Each end of a servo motor's stator stack needs an insulator that carries the coil heads over the iron; that is 16,000 a year. The stack has twelve teeth 8 mm wide, slots that end 43.5 mm from the axis, and three 2.5 mm holes 120° apart at 46.5 mm, each behind the middle of a tooth. Slot papers 0.25 mm thick stand 4 mm out of the iron.

A needle that needs a 2.8 mm lane winds 75 turns of 0.7 mm wire on each tooth, from 31.85 to 42.7 mm out and up to 4.2 mm thick. At the rear end, each coil starts and finishes on two 1 mm pins with knurled feet, 5 mm apart and 46.5 mm out, and a circuit board lies 11.5 mm from the iron. The housing's bore is 99 mm, and a pin in it, which the front insulator must pass as the stack goes in, reaches to 48.5 mm from the axis. A rotor passes through the 58 mm bore of the stack. The winding sees a 750 V link and 125 °C, and is cast in epoxy.

PPS with 40% glass holds its shape at winding heat and fills thin walls, so the insulator is moulded. One shape serves both ends, which saves a tool; the pin holes stay empty at the front.

A 4 mm ring, 96.5 mm across, lies on the iron and matches the length of the slot papers. It passes the housing's pin with 0.25 mm to spare. Over each tooth a saddle rises to 5.5 mm with 1.5 mm rounded edges, so the wire isn't bent over a corner. It is cored from below to keep the wall even.

Cheeks 1.7 mm thick hold the coil at both ends and rise to 11.5 mm, where the board rests. The inner ones are 13 mm wide, which leaves the needle 3.3 mm between neighbours. The outer ones have two gaps through which the wire reaches its pins. The pin holes are 0.01 mm tight; a moulded hole strays by more than that, so it is the knurl that holds the pin. Three pegs, 2.3 mm thick and 3 mm long, place the ring on the stack.

The model, in build123d:

```python
"""End insulator."""

import math
from functools import cache
from build123d import *

TEETH, STATOR_BORE, TOOTH_W, TOOTH_NECK, SLOT_FLOOR = 12, 58, 8, 31.3, 43.5
SLOT_MOUTH, SLOT_LIP, SLOT_R, LINER = 3, 30.3, 0.8, 0.25
PEGS = 3
PEG_AT = 46.5
PEG_D = 2.3
PEG_L = 3
CAP_R, CHEEK_H, CHEEK_T, INSULATOR_D, INSULATOR_T = 1.5, 11.5, 1.7, 96.5, 4
CAP_H = INSULATOR_T + CAP_R
WIRE = 0.7
TURNS = (15, 15, 15, 15, 10, 5)
COIL_TO = 42.7
CORE_W = TOOTH_W + 2 * LINER
COIL_H = WIRE * (TURNS[0] + 0.5)
COIL_FROM = COIL_TO - COIL_H
TOOTH_PITCH = 360 / TEETH
POST_AT = 46.5
POST_PITCH = 5
POST_D = 1
POST_FIT = 0.01
POST_FROM = 1.5
UP, DOWN = (Align.CENTER, Align.CENTER, Align.MIN), (Align.CENTER, Align.CENTER, Align.MAX)


def polar(r, angle):
    return r * math.cos(math.radians(angle)), r * math.sin(math.radians(angle))


def turned(point, angle):
    c, s = polar(1, angle)
    return point[0] * c - point[1] * s, point[0] * s + point[1] * c


TOOTH_POSTS = [(POST_AT, side * POST_PITCH / 2) for side in (1, -1)]  # start, finish
POSTS = [turned(at, TOOTH_PITCH * k) for k in range(TEETH) for at in TOOTH_POSTS]


def drafted(sketch, z, height, angle, radius=0):
    """An outline drawn from the level z over height (up or down), narrowing by the draft angle; radius rounds its far edge."""
    with BuildPart() as prism:
        with BuildSketch(Plane.XY.offset(z)):
            add(sketch)
        extrude(amount=height)
        draft([f for f in prism.faces() if abs(f.normal_at().Z) < 0.01], Plane((0, 0, z), z_dir=(0, 0, math.copysign(1, height))), angle)
        if radius:
            fillet(prism.edges().group_by(Axis.Z)[-1 if height > 0 else 0], radius)
    return prism.part


@cache
def slot_outline():
    """One slot along x, between two parallel-sided teeth."""
    half = TOOTH_PITCH / 2
    side = [(STATOR_BORE / 2 - 2, SLOT_MOUTH / 2), (SLOT_LIP, SLOT_MOUTH / 2), turned((TOOTH_NECK, -TOOTH_W / 2), half), turned((SLOT_FLOOR, -TOOTH_W / 2), half)]
    with BuildSketch() as slot:
        Polygon(*[(x, -y) for x, y in side], (SLOT_FLOOR / polar(1, half)[0], 0), *side[::-1], align=None)
        fillet([v for v in slot.vertices() if v.X > SLOT_LIP - 0.01], SLOT_R)
    return slot.sketch


@cache
def insulator_body():
    """A ring on the yoke, and on each tooth a saddle between two cheeks; the liners' ends reach in under them."""
    inner, outer = COIL_FROM - 0.1 - CHEEK_T / 2, COIL_TO + 0.1 + CHEEK_T / 2
    with BuildSketch() as foot:
        Circle(INSULATOR_D / 2)
        Circle(SLOT_FLOOR - 1, mode=Mode.SUBTRACT)
        with PolarLocations(inner - 0.6, TEETH):
            Rectangle(SLOT_FLOOR - inner + 1, TOOTH_W, align=(Align.MIN, Align.CENTER))
        with PolarLocations(0, TEETH, TOOTH_PITCH / 2):
            add(slot_outline(), mode=Mode.SUBTRACT)
    with BuildPart() as tooth:
        with BuildSketch(Plane.YZ.offset(inner)):
            with Locations((0, INSULATOR_T)):
                SlotOverall(CORE_W, 2 * CAP_R)
                Rectangle(2 * CORE_W, CAP_H, align=(Align.CENTER, Align.MAX), mode=Mode.SUBTRACT)
        extrude(amount=POST_AT - inner - 1)
        # the outer cheek has two gaps for the wire's way to the pins
        with BuildSketch(Plane.XY.offset(INSULATOR_T)):
            for x, y, width in ((inner, 0, 13), (outer, 0, 3), (outer, 6, 5), (outer, -6, 5)):
                with Locations((x, y)):
                    RectangleRounded(CHEEK_T, width, 0.6)
        extrude(amount=CHEEK_H - INSULATOR_T, taper=1)
        with BuildSketch(Plane.XY.offset(INSULATOR_T)):
            with Locations((POST_AT - 0.5, 0)):
                RectangleRounded(4, POST_PITCH + 4, 0.8)
        extrude(amount=CAP_R, taper=1)
    with BuildPart() as insulator:
        add(drafted(foot.sketch, INSULATOR_T, -INSULATOR_T, 1))
        with PolarLocations(0, TEETH):
            add(tooth.part)
    return insulator.part


with BuildPart() as insulator:
    add(insulator_body())
    # the saddles are cored from below
    with BuildSketch():
        with PolarLocations(COIL_FROM + 0.5, TEETH):
            RectangleRounded(COIL_H + CHEEK_T, TOOTH_W - 4, 1, align=(Align.MIN, Align.CENTER))
    extrude(amount=CAP_H - 2.5, taper=2, mode=Mode.SUBTRACT)
    with Locations(*[(x, y, POST_FROM) for x, y in POSTS]):
        Cylinder((POST_D - POST_FIT) / 2, CAP_H, align=UP, mode=Mode.SUBTRACT)
    with PolarLocations(PEG_AT, PEGS):
        Cone(PEG_D / 2 - 0.15, PEG_D / 2, PEG_L, align=DOWN)

result = insulator.part
```
